This beam is the core of a rocker that joins a hub motor to a caster arm on a transport robot. Datum: the motor's axle axis, and the plane midway between two cheeks 44.5 apart.

- Axle: 16 mm, with a flat 6 below its axis. Its shoulder is 20 outboard. A clamp plate holds it from below with four M6 on 30 × 22; the motor must come out downward.
- Pivot: 132 ahead, at axle height. Two pressed bushes, 20 outside, 16 long, with 2 mm flanges against the cheeks. A post stands 15 ahead of the pivot.
- Caster arm: on top, 15 above the axis, with four M6 on 38 × 22 and two 5 mm dowels 38 apart, all centred 91 ahead.
- Buffers, 20 mm across: one 85 ahead with its face 10 below the axis; one 43 ahead and 10 inboard, 22.8 above. They must stop the swing at 4.5 degrees.

The tyre, 63 outboard, pushes up with 1.3 kN. 600 a year.

Axle seat, pivot bore and dowel holes must agree with each other, so I mill them into one block of 6061-T6 and anodise it. A weldment would need the same machining afterward.

The beam is 40 wide, which leaves 0.5 of play between the cheeks with both flanges in. The buffers set its height. With the underside 5.5 below the axis, the gap to the lower buffer is 4.5; with the top at 15, the upper gap is 7.8. Each closes at 4.5 degrees.

The axle lies in a half-round seat that opens downward, 16.5 wide. The underside stops 0.5 short of the axle's flat, so the clamp plate pulls on the axle and not on the beam.

The pivot boss is 30 high and reaches 13 ahead of the pivot, 2 short of the post. An 8.5 fillet joins it to the beam. The weakest section runs through the rear screw and dowel holes: 1.3 kN × 72 mm gives about 60 MPa in bending.

The part in CadQuery (millimetres):

```python
"""Wheel carrier. About the axle, which lies along y."""

import math

import cadquery as cq

PITCH = {3: 0.5, 4: 0.7, 6: 1}
LEAD_IN = 0.5
CASTER_HEIGHT = 100
WHEEL_D = 170
AXLE_Z = WHEEL_D / 2
AXLE_D = 16
AXLE_FLAT = 6
AXLE_MOUTH = 16.5
PIVOT_X = -132
PIVOT_BOSS = (26, 30)
BUSH_D = 20
CARRIER_WIDTH = 40
CARRIER_TOP = CASTER_HEIGHT - AXLE_Z
SADDLE_HALF, SADDLE_LOW, CARRIER_FILLET, CARRIER_ROUND = 23, 0.5 - AXLE_FLAT, 8.5, 3
CLAMP_SCREWS = (30, 22)
CLAMP_THREAD = 14
ARM_SCREW_X, ARM_SCREWS, ARM_DOWEL_XS = -91, (38, 22), (-110, -72)
DOWEL_SEAT = 4.98


def seat_bore(diameter, x):
    """A seat right through the carrier along y, with a lead-in at each end."""
    r, end = diameter / 2, CARRIER_WIDTH / 2
    return (
        cq.Workplane("XY", origin=(x, 0, 0))
        .polyline([
            (0, -end), (r + LEAD_IN, -end), (r, LEAD_IN - end),
            (r, end - LEAD_IN), (r + LEAD_IN, end), (0, end),
        ])
        .close()
        .revolve(360, (0, 0), (0, 1))
    )


def carrier_body():
    """A beam with the axle's saddle at its tail, and the pivot's boss at its nose."""
    r = PIVOT_BOSS[0] / 2
    arc_z = PIVOT_BOSS[1] / 2 - r
    neck_x = PIVOT_X + math.sqrt(r**2 - (SADDLE_LOW + arc_z) ** 2)
    return (
        cq.Workplane("XZ", origin=(0, CARRIER_WIDTH / 2, 0))
        .moveTo(PIVOT_X, CARRIER_TOP)
        .lineTo(SADDLE_HALF, CARRIER_TOP)
        .lineTo(SADDLE_HALF, SADDLE_LOW)
        .lineTo(neck_x, SADDLE_LOW)
        .threePointArc((PIVOT_X, -arc_z - r), (PIVOT_X - r, -arc_z))
        .lineTo(PIVOT_X - r, arc_z)
        .tangentArcPoint((PIVOT_X, CARRIER_TOP), relative=False)
        .close()
        .extrude(CARRIER_WIDTH)
        .edges(cq.selectors.NearestToPointSelector((neck_x, 0, SADDLE_LOW)))
        .fillet(CARRIER_FILLET)
        .edges(cq.selectors.NearestToPointSelector((SADDLE_HALF, 0, CARRIER_TOP)))
        .fillet(CARRIER_ROUND)
    )


mouth = cq.Workplane("XY").box(
    AXLE_MOUTH, CARRIER_WIDTH, -SADDLE_LOW
).translate((0, 0, SADDLE_LOW / 2))
saddle = cq.Workplane(cq.Plane((0, 0, SADDLE_LOW), (1, 0, 0), (0, 0, -1)))
top = cq.Workplane("XY", origin=(0, 0, CARRIER_TOP))
arm = cq.Workplane("XY", origin=(ARM_SCREW_X, 0, CARRIER_TOP))

carrier = (
    carrier_body()
    .cut(seat_bore(AXLE_D, 0))
    .cut(seat_bore(BUSH_D, PIVOT_X))
    .cut(mouth)
    .copyWorkplane(saddle)
    .rarray(*CLAMP_SCREWS, 2, 2)
    .cboreHole(6 - PITCH[6], 6, CLAMP_THREAD)
    .copyWorkplane(arm)
    .rarray(*ARM_SCREWS, 2, 2)
    .cboreHole(6 - PITCH[6], 6, CLAMP_THREAD)
    .copyWorkplane(top)
    .pushPoints([(x, 0) for x in ARM_DOWEL_XS])
    .hole(DOWEL_SEAT)
)

result = carrier
```
